A 1.25 kg drone slides to a stop on two identical keels, one glued under each half of its foam wing. Design the keel.

Datum: the point on the wing's flat seat straight below the spar.
- Seat: room for 182 × 54 mm with elliptical ends, each 46 mm long, reaching 62 mm ahead of the datum; it rises 1 degree toward the tail.
- Ground: 60.5 mm below the datum. A replaceable polycarbonate strip, 1 mm thick and 16 mm wide, covers the sole.
- Centre of mass: 33 mm aft of the datum, 60 mm above the ground. The aircraft must not tip forward at a friction of 0.9.
- A 2 mm polycarbonate rib stands across the keel, centred 6.5 mm ahead of the datum. It reaches 30 mm into it, 44 mm wide at the seat and 22 mm at its tip.
- Side load: 100 N at the sole.
- Grass, stones, wet soil; the keel should give and recover.
- 600 a year, as light as possible.

The keel has to cushion, recover and weigh almost nothing. I mould it from expanded polypropylene beads at 45 g a litre; with about 0.35 litres it weighs some 16 g. It is symmetrical, so one two-part mould serves both sides.

A friction of 0.9 asks for a sole that starts 0.9 × 60 = 54 mm ahead of the centre of mass. I start the flat at 64 mm, which holds to 1.07. Ahead of it the nose curves up at 20 mm radius like a ski, so it rides over tufts.

The foot is 182 × 54 mm at the wing and tapers to 20 mm wide at the sole. The broad root gives glue area, and the slope releases the part from the mould. With 100 N sideways the foam bends hardest about 35 mm above the sole, where it is 40 mm wide: roughly 3,500 / (150 × 40² / 6) = 0.09 MPa.

The slot for the rib narrows with depth like the rib itself. It also thins from about 2.6 to 2.1 mm, as draft.

The model, in CadQuery:

```python
"""Runner. A wide foam keel under each half of the wing. The pair takes the landing, and keeps the pod, the propeller and the battery's cover off the ground.
It tips forward only when the friction passes 1.
The brief's datum lies at (0, 158, -9.5); y runs aft and z up."""

import math
import cadquery as cq

GLUE = 0.05
CROSS_Y = 158
JOINER_PAD = 5.5
GROUND_Z = -70  # the soles of the runners, 14 below the propeller's tips
RUNNER_ROOT = (96, 278, 54)
RUNNER_SOLE = (99, 274, 20)
RUNNER_END = 0.85
RUNNER_Z = -9.5
RUNNER_TILT = 1
RUNNER_TOE, RUNNER_R, RUNNER_RAMP = 127, 20, 74  # the flat of the sole begins 64 ahead of the centre of mass, and a ski's nose rises from it
WEAR_T = 1
TIE_W, TIE_TIP, TIE_T, TIE_DEPTH = 44, 22, 2, 30  # the rib that ties a runner to the spars
SOLE_Z = GROUND_Z + WEAR_T
TIE_Y = CROSS_Y - JOINER_PAD - TIE_T / 2


def tan(degrees):
    return math.tan(math.radians(degrees))


RUNNER_SEAT = cq.Plane(origin=(0, CROSS_Y, RUNNER_Z), xDir=(1, 0, 0), normal=(0, -tan(RUNNER_TILT), 1))


def runner_plan(front, rear, width):
    end = RUNNER_END * width
    x, y0, y1 = width / 2, front + end, rear - end

    def arc(y, start, stop):
        return cq.Edge.makeEllipse(x, end, pnt=cq.Vector(0, y, 0), angle1=start, angle2=stop)

    return cq.Wire.assembleEdges([
        arc(y1, 0, 90),
        arc(y1, 90, 180),
        cq.Edge.makeLine(cq.Vector(-x, y1, 0), cq.Vector(-x, y0, 0)),
        arc(y0, 180, 360),
        cq.Edge.makeLine(cq.Vector(x, y0, 0), cq.Vector(x, y1, 0)),
    ])


def runner_root():
    """The outline of the face that is glued to the wing."""
    return runner_plan(*RUNNER_ROOT).moved(cq.Location(RUNNER_SEAT) * cq.Location((0, -CROSS_Y, 0)))


def runner_outside():
    sole = runner_plan(*RUNNER_SOLE).moved(cq.Location((0, 0, SOLE_Z)))
    body = cq.Workplane(obj=cq.Solid.makeLoft([sole, runner_root()], True))
    knee = RUNNER_TOE - RUNNER_R * tan(RUNNER_RAMP / 2)
    ramp = (
        cq.Workplane("YZ")
        .polyline([
            (knee, SOLE_Z),
            (RUNNER_ROOT[1] + 5, SOLE_Z),
            (RUNNER_ROOT[1] + 5, 0),
            (knee + SOLE_Z / tan(RUNNER_RAMP), 0),
        ])
        .close()
        .extrude(RUNNER_ROOT[2], both=True)
        .edges("|X").edges("<Z").edges("<Y")
        .fillet(RUNNER_R)
    )
    return body.intersect(ramp)


def runner_slot():
    """The drafted slot for the rib."""
    thick = TIE_T + 2 * TIE_DEPTH * tan(0.5)
    return (
        cq.Workplane("XY", origin=(0, TIE_Y, RUNNER_Z - TIE_DEPTH - GLUE))
        .rect(TIE_TIP + 2 * GLUE, TIE_T + 2 * GLUE)
        .workplane(offset=TIE_DEPTH + GLUE)
        .rect(TIE_W + 2 * GLUE, thick + 2 * GLUE)
        .loft()
    )


result = runner_outside().cut(runner_slot())
```
